- Closes a triangular electrical box from above, and comes off for service.
- Datum: the box's centre, at the top of its rim.
- The recess inside the rim is a triangle, 67.5 mm from centre to each side, with 6.5 mm corners.
- The sealing bead lies 4 mm below the rim; a rubber gasket on it is to be squeezed to 1 mm.
- M3 threads in the ledge: three along each side, 62.8 mm from the centre, at 0 and ±85 mm along it.
- A notch in the box's rim, 8 mm wide, lets a blade in to lever the lid up.
- Nothing may stand more than 10 mm above the rim.
- The lid must be earthed to the box.
- Dust and splashes, IP54; 100 needed a year.

A flat plate does this, so it is laser-cut from 5052 sheet, then drilled and countersunk in a jig. No tool is needed for 100 a year.

The outline is 67.2 mm from centre to side, 0.3 mm clear of the rim all round. At 3 mm thick the lid lies flush over the squeezed gasket. The thickness also suits the screws: an M3 countersink from 6.7 to 3.4 mm is 1.7 mm deep and leaves 1.3 mm of straight hole beneath. Sheet of 1.5 mm would be cut right through by the cone.

The countersunk heads lie flush. Their cones stay free of paint, so that each screw earths the lid to the box without a separate wire.

The part in build123d (millimetres):

```python
"""Box lid. Its underside is at z = 0, and the top of the box's rim at z = 3."""

import math
from build123d import *

LEGS = (0, 120, 240)
CLEAR = {3: 3.4, 4: 4.5, 5: 5.5, 6: 6.6, 8: 9}  # ISO 273
BOX_APOTHEM = 69
BOX_CORNER_R = 8
BOX_RIM = 1.5
LID_T = 3
LID_PLAY = 0.3
LID_SCREW_INSET = 6.2
LID_SCREW_STEP = 85


def sin(angle):
    return math.sin(math.radians(angle))


def cos(angle):
    return math.cos(math.radians(angle))


def turned(x, y, angle):
    return (x * cos(angle) - y * sin(angle), x * sin(angle) + y * cos(angle))


def on_legs(points):
    """Places given as (t, r), t from the centre toward a side and r along it, on all three sides, as (x, y)."""
    return [turned(t, -r, leg) for leg in LEGS for t, r in points]


def face_at(z, way=1):
    """The places of holes in a face at z that looks up (1) or down (-1)."""
    return lambda points: Locations(*[Location((x, y, z), (0 if way > 0 else 180, 0, 0)) for x, y in points])


def triangle(inset, corner_r, z=0):
    """The junction box's outline, set in from its outside."""
    with BuildSketch(Plane.XY.offset(z)) as outline:
        RegularPolygon(BOX_APOTHEM - inset, 3, major_radius=False, rotation=60)
        fillet(outline.vertices(), corner_r)
    return outline.sketch


LID_SCREWS = on_legs([(BOX_APOTHEM - LID_SCREW_INSET, k * LID_SCREW_STEP) for k in (-1, 0, 1)])


def lid_outline():
    return triangle(BOX_RIM + LID_PLAY, BOX_CORNER_R - BOX_RIM - LID_PLAY)


with BuildPart() as lid:
    extrude(lid_outline(), LID_T)
    with face_at(LID_T)(LID_SCREWS):
        CounterSinkHole(CLEAR[3] / 2, 2.24 * 3 / 2, counter_sink_angle=90)  # ISO 10642

result = lid.part
```
